- Four of these hang each front swivel caster of a luggage robot from the chassis plate above it.
- Datum: the underside of that plate, which is 6 mm aluminium. The caster's 3 mm steel top plate lies 89 mm below it, parallel.
- The caster plate measures 58 x 70 mm, with corners rounded to a 6 mm radius, and has four 6.6 mm holes, 46 x 58 mm apart, so its edges lie 6 mm from their centres. The chassis plate has holes in line with them, and nothing may stand above its top face.
- Each caster carries 200 N standing. Against a sill it takes up to 150 N horizontally, 115 mm below its top plate, from any side.
- The caster must come off from below, with the posts staying in place.
- Indoors, near mopped floors.
- 400 a year.

The 89 mm gap fixes the length; the rest is a matter of holding the caster square. I use 16 mm 6061-T6 bar, faced and tapped M6 at both ends. Once the edges are chamfered 0.5 mm, each end still has a face 15 mm across, and 5 mm of metal remains round the thread. The upper end bears on the whole ring. The lower one overhangs two edges of the caster plate by 1.5 mm and bears on about 117 of 142 mm2, which is enough: 6 kN of screw tension presses it with 51 MPa.

Against a sill each post takes 150 / 4 = 38 N sideways. Clamped at both ends, it bends with 38 x 44.5 mm = 1.7 N m, about 4 MPa. The tipping moment adds at most about 330 N of pull or push along a post, which is little for an M6 screw.

The threads are 15 mm deep. That takes a 16 mm countersunk screw through the chassis plate and a 16 mm button screw through the caster plate. Both ends are the same, so a post can't be fitted upside down.

The model, in build123d:

```python
"""Caster post. Four hang each front caster from the upper (chassis) plate.

z = 0 is the end on the caster's plate; the chassis plate's underside is at z = 89.
"""

from build123d import *

WALL = 3  # the formed ABS deck that lies on the chassis plate
DECK_Z = 223
CASTER_H = 125
TAP_DRILL = {3: 2.5, 4: 3.3, 5: 4.2, 6: 5, 8: 6.8}
TAP_RUN_OUT = 3
UPPER_T = 6
UPPER_TOP = DECK_Z - WALL
UPPER_Z = UPPER_TOP - UPPER_T
CASTER_POST_L = UPPER_Z - CASTER_H
POST_D = 16
POST_TAP = 15
UPWARD = (Align.CENTER, Align.CENTER, Align.MIN)


def turned(*points):
    """A half section (r, z), ready to revolve about z."""
    with BuildSketch(Plane.XZ) as section:
        Polygon(*points, align=None)
    return section.sketch


def tapped_hole(size, depth, run_out=TAP_RUN_OUT):
    """A blind tapped hole from z = 0 downward, with the drill's point."""
    core = TAP_DRILL[size] / 2
    with BuildPart() as hole:
        revolve(turned((0, 0), (size / 2, 0), (size / 2, -depth), (core, -depth), (core, -depth - run_out), (0, -depth - run_out - 0.6 * core)))
    return hole.part


diameter = POST_D
length = CASTER_POST_L
size = 6
depth = POST_TAP

with BuildPart() as bar:
    Cylinder(diameter / 2, length, align=UPWARD)
    chamfer(bar.edges().filter_by(GeomType.CIRCLE), 0.5)
    with Locations(Pos(0, 0, length), Rot(180, 0, 0)):
        add(tapped_hole(size, depth), mode=Mode.SUBTRACT)

result = bar.part
```
